The power socket of a servo motor needs a hollow stand on top of the housing, where its leads can turn from the solder cups into the motor. Plan for 6,000 a year.

Socket: flange 41.3 mm square, four M3 holes on a 31.75 mm square, a 33 mm body reaching 5 mm below the flange and solder cups 5 mm below that. Housing: a flat band 46 mm wide with M3 threads on the same 31.75 mm square. The leads' hole lies 9 mm behind the centre of that square, and its grommet has a 22 mm flange. Four leads, each 4.4 mm over its sleeve, must bend in the space between.

A 1 mm gasket goes under the stand and another on top, each to be squeezed to 0.8 mm. The socket's metal shell must be earthed to the housing through the stand. IP65, oil splash.

Leads this thick need height to bend, so the flange sits 28 mm above the housing and leaves 18 mm under the solder cups. I make the stand as an A380 die casting with 3 mm walls, parted at the foot so that the hollow draws downward.

The foot is 46 x 61 mm, as wide as the band and longer along the motor to take in the lead hole. It tapers to 42 mm square under the socket. A 34 mm opening in the roof passes the socket's body.

Four feet below and four round lands above stand 0.8 mm proud and stay free of paint. They touch metal through the gaskets, which earths the shell and stops the squeeze at 0.8 mm. Ribs inside carry the load up from the feet.

Columns tied to the side walls guide the screws. One set of four long M3 screws therefore clamps socket, stand and both gaskets to the housing.

The part in build123d (millimetres):

```python
"""Pedestal."""

import functools
import math
from build123d import *

CLEAR = {3: 3.4, 4: 4.5, 5: 5.5, 6: 6.6, 8: 9}
DRAFT_OUT, DRAFT_IN, ROOT_R = 1.5, 3, 0.8
GASKET_GAP = 0.8
PEDESTAL_FOOT, PEDESTAL_TOP, PEDESTAL_H, PEDESTAL_R = (46, 61), 42, 26.4, 4
PEDESTAL_WALL, PEDESTAL_ROOF, PEDESTAL_COLUMN_D = 3, 3.5, 6.6
EARTH_FOOT = (3, 5.5)
EARTH_FOOT_PITCH = (10, 50)
LAND_D = 5.6
SHELLS = {
    22: dict(flange=41.3, holes=31.75, thread=34.9, rear=33, ring=40.5, mouth=27, pin=3.6, pins=[(4, 7.5, 45)]),
    20: dict(flange=38.1, holes=29.36, thread=31.75, rear=30, ring=37.3, mouth=28.5, pin=1.6, pins=[(1, 0, 0), (5, 4.6, 90), (11, 9.4, 90)]),  # 17 pins in even rings
}
SOCKET_PLAY = 1
BASE = (Align.CENTER, Align.CENTER, Align.MIN)


def lean(height, angle):
    return height * math.tan(math.radians(angle))


def square(pitch):
    return [(x * pitch / 2, y * pitch / 2) for x, y in ((1, 1), (-1, 1), (-1, -1), (1, -1))]


def earth_feet():
    with BuildSketch() as feet:
        with GridLocations(*EARTH_FOOT_PITCH, 2, 2):
            RectangleRounded(*EARTH_FOOT, ROOT_R)
    return feet.sketch


def pedestal_room():
    with BuildPart() as room:
        for rise in (0, PEDESTAL_H - PEDESTAL_ROOF):
            with BuildSketch(Plane.XY.offset(rise)):
                w, l = (foot + (PEDESTAL_TOP - foot) * rise / PEDESTAL_H - 2 * PEDESTAL_WALL for foot in PEDESTAL_FOOT)
                RectangleRounded(w, l, PEDESTAL_R / 2)
        loft()
        fillet(room.edges().group_by(Axis.Z)[-1], 1)
        extrude(earth_feet(), PEDESTAL_H - PEDESTAL_ROOF, taper=-DRAFT_IN, mode=Mode.SUBTRACT)  # a rib over each foot
    return room.part


@functools.cache
def pedestal_casting():
    """Origin in the middle of the foot, z up, y along the motor. The dies part at the foot.

    Four feet stand on the housing and four lands carry the socket, metal to metal: they earth both, and set the gaskets' squeeze.
    """
    roof, pitch = PEDESTAL_H - PEDESTAL_ROOF, SHELLS[22]["holes"]
    with BuildPart() as casting:
        with BuildSketch():
            RectangleRounded(*PEDESTAL_FOOT, PEDESTAL_R)
        with BuildSketch(Plane.XY.offset(PEDESTAL_H)):
            RectangleRounded(PEDESTAL_TOP, PEDESTAL_TOP, PEDESTAL_R)
        loft()
        add(pedestal_room(), mode=Mode.SUBTRACT)
        with BuildSketch():  # a column under each screw, tied to the side wall
            with Locations(*[(x + math.copysign(PEDESTAL_WALL / 4, x), y) for x, y in square(pitch)]):
                SlotCenterToCenter(PEDESTAL_WALL / 2, PEDESTAL_COLUMN_D - 1)
        extrude(amount=roof + 1, taper=-DRAFT_OUT)
        extrude(earth_feet(), -GASKET_GAP, taper=DRAFT_IN)
        with Locations(*[(x, y, PEDESTAL_H) for x, y in square(pitch)]):
            Cone(LAND_D / 2, LAND_D / 2 - lean(GASKET_GAP, DRAFT_IN), GASKET_GAP, align=BASE)
        r = (SHELLS[22]["rear"] + SOCKET_PLAY) / 2
        with Locations((0, 0, roof)):
            Cone(r, r + lean(PEDESTAL_ROOF, 2 * DRAFT_IN), PEDESTAL_ROOF, align=BASE, mode=Mode.SUBTRACT)
    return casting.part


with BuildPart() as pedestal:
    add(pedestal_casting())
    with Locations(*square(SHELLS[22]["holes"])):
        Hole(CLEAR[3] / 2)

result = pedestal.part
```
